In a spraying drone's motor this part carries the rotor's drum and the propeller at up to 4,800 rpm, with 140 N of lift and 5 N m of peak torque. Taking the lower bearing's underside as zero, two bearings of 12 mm bore lie at 0 to 8 and 17 to 25 mm with a spacer between their inner rings, which must be clamped axially without force across the balls; access from below is through a 21 mm hole. The drum's 2 mm roof has its underside at 33 mm and a 10 mm centre bore, the propeller hub above it has a 10 mm recess 3.5 mm deep, and both have holes for M3 screws at (±8, ±13.5); damp gets in, and 1,200 are needed a year.

The journal has to slide through both inner rings, so that no fitting force crosses the balls. It is ground to 11.99 mm, and 420 stainless is hardened so that the sliding fit doesn't wear.

A 16 mm shoulder at 25 mm stops the upper ring. The journal ends 0.3 mm above the lower ring's face, so a washer on an M5 screw presses on the ring and not on the shaft. That thread is 10 mm deep and leaves 3.5 mm of wall round it. The lift goes through this screw, at only 140 N.

The flange is 38 x 4 mm with four M3 threads. They clamp hub, drum and flange together, and torque passes from drum to hub across that joint: 5 N m over four screws at 15.7 mm is 80 N each. A 9.96 mm pilot, 5 mm high, passes the roof and enters the hub by 3 mm, so one diameter centres both.

The model, in CadQuery:

```python
"""Rotor shaft. z points up to the propeller, and z = 0 lies 10 mm below the lower bearing's underside."""

import cadquery as cq

LEAD_IN = 0.5
PITCH = {3: 0.5, 4: 0.7, 5: 0.8, 8: 1.25}
BEARING_ID = 12
BEARING_W = 8
BEARING_ZS = (10, 27)
JOURNAL_D, JOURNAL_SHORT = BEARING_ID - 0.01, 0.3  # g5; it ends short of the lower bearing's face, so the shaft screw clamps both inner rings and their spacer
BELL_TOP = 45
BELL_T = 2
FLANGE_D, FLANGE_T, PILOT_D, PILOT_L, SHOULDER_D = 38, 4, 10, 5, 16
PROP_SCREWS = [(x, y) for x in (-8, 8) for y in (-13.5, 13.5)]


def turned(outline):
    """Revolves an outline of (radius, z) about z."""
    return cq.Workplane("XZ").polyline(outline).close().revolve(360, (0, 0), (0, 1))


def tap_drill(size, depth):
    """Diameter and full depth of the hole for a blind thread."""
    return round(size - PITCH[size], 1), depth + 3 * PITCH[size]


def blind_tap(size, depth):
    """The tool for a blind thread that runs up from its mouth at z = 0."""
    core, deep = tap_drill(size, depth)
    return turned([(0, 0), (size / 2, 0), (size / 2, depth), (core / 2, depth), (core / 2, deep), (0, deep + 0.182 * core)])


JOURNAL_LOW = BEARING_ZS[0] + JOURNAL_SHORT
JOURNAL_TOP = BEARING_ZS[1] + BEARING_W
ROOF_Z = BELL_TOP - BELL_T
JOURNAL_R, SHAFT_TAP = JOURNAL_D / 2, 10
SHAFT_BELOW = [(JOURNAL_R - LEAD_IN, JOURNAL_LOW), (JOURNAL_R, JOURNAL_LOW + LEAD_IN), (JOURNAL_R, JOURNAL_TOP), (SHOULDER_D / 2, JOURNAL_TOP), (SHOULDER_D / 2, ROOF_Z - FLANGE_T), (FLANGE_D / 2, ROOF_Z - FLANGE_T), (FLANGE_D / 2, ROOF_Z)]
SHAFT_ABOVE = [(PILOT_D / 2 - 0.02 - LEAD_IN, ROOF_Z + PILOT_L), (PILOT_D / 2 - 0.02, ROOF_Z + PILOT_L - LEAD_IN), (PILOT_D / 2 - 0.02, ROOF_Z)]

shaft = turned([(0, JOURNAL_LOW), *SHAFT_BELOW, *SHAFT_ABOVE[::-1], (0, ROOF_Z + PILOT_L)])
prop_holes = cq.Workplane("XY", origin=(0, 0, ROOF_Z)).pushPoints(PROP_SCREWS).circle(3 / 2).extrude(-FLANGE_T)
shaft = shaft.cut(prop_holes)
shaft = shaft.cut(blind_tap(5, SHAFT_TAP).translate((0, 0, JOURNAL_LOW)))

result = shaft
```
